A robot's nose lid slopes down forward at 15° from the front edge of its level deck, and the rear bar of the lid's foam gasket has nothing to press on there. Design the strip that backs it: it is fixed under the 3 mm aluminium deck panel and comes off with it. Measured down the slope from where it begins, the foam covers 1 to 9 mm; it presses with roughly 110 N over its length. Tapped blocks on the hull's side walls leave 278 mm clear between them. The foam runs on to the walls themselves, which stand 308 mm apart; the blocks don't back it, as they start 10.7 mm down the slope and 15.2 mm behind the deck's edge. The joint sees rain, and 30 strips are wanted each year.

The foam needs a flat, sloping seat that starts right at the deck's edge. A strip of 3 mm 5052-H32 with one 15° bend gives it, laser-cut and folded on the brake, and it welds to the deck panel without trouble.

One leg runs 18 mm back under the deck, for the weld. This runs unbroken along the leg's rear edge, and round the steps near its ends, where a 2 mm fillet clears the blocks. That keeps rain out; at the deck's front edge a bead would get under the foam. The other runs 16 mm down the slope, which backs the foam's 9 mm with 7 to spare. The bend is 3 mm inside and 6 mm outside, and at this small angle its curve ends 0.8 mm from the corner, so the foam lies wholly on the flat.

A plain strip of 276 mm passes the blocks with 1 mm at each end, but it stops 16 mm short of each wall: there the foam has nothing under it, and rain can get into the hull. So the strip is 306 mm long, with the outer 15 mm at each end cut back to 9.5 mm down the slope and 12 mm under the deck. These ends back the foam's 9 mm with 0.5 to spare, and pass between the blocks with 1.2 mm in front and 3.2 mm behind.

The strip needs 1 mm of play at each wall, and rain could drip through there just uphill of the foam. Once the deck is screwed down, both gaps are filled with silicone, flush with the slope, which must set before the lid goes on, or the foam sticks to it; a knife frees the strip when the deck has to come off.

The deck panel's own seal is in the way of the ends. Its designer is asked to cut it away there, out to the walls' inner faces and 20 mm back from the deck's edge, which clears the weld too; the 4 mm of it that lie on each wall stay.

The 110 N acts about 5 mm beyond the bend, so at most 23 mm from the weld, and stresses the strip by some 5.5 MPa; stiffness is no concern.

The part in build123d (millimetres):

```python
"""Deck ledge. Carries the rear edge of the lid's gasket.
Drawn in its place on the robot, with the nose toward -x: the slope begins at x = DECK_X (-145.2), and the deck's underside is at z = 340."""

import math
from build123d import *

NOSE_X = -455
HULL_Y = 160
WALL = 6
NOSE_Z = 257
NOSE_SLOPE = 15
DECK_Z = 340
INNER_Y = HULL_Y - WALL
SLOPE_L = (DECK_Z - NOSE_Z) / math.sin(math.radians(NOSE_SLOPE))
DECK_X = NOSE_X + SLOPE_L * math.cos(math.radians(NOSE_SLOPE))
COVER_T = 3
BLOCK = 15
SHELF_Y = INNER_Y - BLOCK - 1
Z = Vector(0, 0, 1)


def polar(r, angle, x=0, y=0):
    return x + r * math.cos(math.radians(angle)), y + r * math.sin(math.radians(angle))


def outline(corners, plane=Plane.XY):
    """A sketch through corners (x, y) or (x, y, radius)."""
    turning = sum(a[0] * b[1] - b[0] * a[1] for a, b in zip(corners, [*corners[1:], corners[0]]))
    with BuildSketch(plane) as sketch:
        Polygon(*[c[:2] for c in corners][::1 if turning > 0 else -1], align=None)
        for x, y, radius in [c for c in corners if len(c) > 2]:
            fillet(sketch.vertices().sort_by_distance((x, y, 0))[0], radius)
    return sketch.sketch


def slab(corners, start, end, plane=Plane.XY, mode=Mode.ADD):
    """An outline extruded from start to end along the plane's normal."""
    extrude(outline(corners, plane.offset(start)), end - start, dir=plane.z_dir, mode=mode)


def folded(line, thickness, radius):
    """The section of sheet that lies to the left of a line, with its bends."""
    ways = [(Vector(b) - Vector(a)).normalized() for a, b in zip(line, line[1:])]
    near, far = [], []
    for point, before, after in zip(line, [ways[0], *ways], [*ways, ways[-1]]):
        other = Vector(point) + Z.cross(before + after) * (thickness / (1 + before.dot(after)))
        turn = before.cross(after).Z
        near.append((*point, radius + thickness * (turn > 0)) if turn else point)
        far.append((other.X, other.Y, radius + thickness * (turn < 0)) if turn else (other.X, other.Y))
    return near + far[::-1]


LEDGE_END = DECK_X + 18
END_BACK, END_DOWN = 12, 9.5  # how far the strip's ends reach under the deck and down the slope, between the blocks

front = polar(16, 180 + NOSE_SLOPE, DECK_X, DECK_Z)
rear_notch = [(DECK_X + END_BACK, DECK_Z - 5), (LEDGE_END + 1, DECK_Z - 5), (LEDGE_END + 1, DECK_Z + 1), (DECK_X + END_BACK, DECK_Z + 1)]
front_notch = [polar(up, 90 + NOSE_SLOPE, *polar(down, 180 + NOSE_SLOPE, DECK_X, DECK_Z)) for down, up in ((END_DOWN, 1), (17, 1), (17, -5), (END_DOWN, -5))]
with BuildPart() as ledge:
    slab(folded([(LEDGE_END, DECK_Z), (DECK_X, DECK_Z), front], COVER_T, COVER_T), 1 - INNER_Y, INNER_Y - 1, Plane.XZ)  # silicone fills the 1 mm at each wall
    for start in (-HULL_Y, SHELF_Y):
        for notch in (rear_notch, front_notch):
            slab(notch, start, start + HULL_Y - SHELF_Y, Plane.XZ, Mode.SUBTRACT)

result = ledge.part
```
